Quantity first: 120,000 a year. The part is a cross-piece near the floor in the frame of a foot massager. It ties an outer board to the middle board and sets the clear space between them at 110 mm, which the rollers above depend on.

The outer board has a blind socket, 10 mm in diameter and 12 mm deep. The middle board is 16 mm thick with a 10 mm hole straight through. A second cross-piece enters that hole from the far side and needs the same depth, so yours may use only half. Both joints are permanent, and the boards are wood.

A foot can push the outer board outward with 100 N. Two cross-pieces share that pull, so allow 50 N each. Thirteen wires higher up stiffen the frame against sway. The part is visible between the boards, in rooms that go from dry to damp.

The 110 mm has to come from the part itself, not from a clamp or a gauge, so I give it a shoulder at each end. Pine stock of 12 mm leaves a 1 mm ring bearing on the board around each 10 mm hole.

The stock is sawn to length and a 9.9 mm tenon is turned on each end. Only turned faces have to fit, so the stock's own diameter can vary a little. The 0.1 mm of play suits wood glue.

The outer tenon is 11 mm long in its 12 mm socket. The inner one is 7.5 mm, so two of them in a 16 mm board leave 1 mm for glue. The lead-in chamfers are 1 mm on the long tenon and 0.5 mm on the short one, which has less length to spare.

At 50 N the short tenon's glue sees about 0.2 MPa. Sway is harder on it, and needs a test of the whole frame. The visible length is varnished and the tenons stay bare.

The part in CadQuery (millimetres):

```python
"""Dowel."""

import cadquery as cq

BAY = 110
BOARD_T = 16
SOCKET_DEPTH = 12  # every blind hole of a side board
DOWEL_D = 12
TENON_HOLE, TENON_PLAY = 10, 0.1  # the tenons are turned to a glue fit
SIDE_CHAMFER, MIDDLE_CHAMFER = 1, 0.5  # the tenons' lead-ins
GLUE_ROOM = 1  # under each tenon, and between the two in the middle board
TENON_D = TENON_HOLE - TENON_PLAY
SIDE_TENON_L, MIDDLE_TENON_L = SOCKET_DEPTH - GLUE_ROOM, (BOARD_T - GLUE_ROOM) / 2

dowel = (
    cq.Workplane("XY")
    .cylinder(BAY, DOWEL_D / 2)
    .faces(">Z")
    .workplane()
    .circle(TENON_D / 2)
    .extrude(SIDE_TENON_L)
    .faces("<Z")
    .workplane()
    .circle(TENON_D / 2)
    .extrude(MIDDLE_TENON_L)
    .faces(">Z")
    .edges()
    .chamfer(SIDE_CHAMFER)
    .faces("<Z")
    .edges()
    .chamfer(MIDDLE_CHAMFER)
)

result = dowel
```
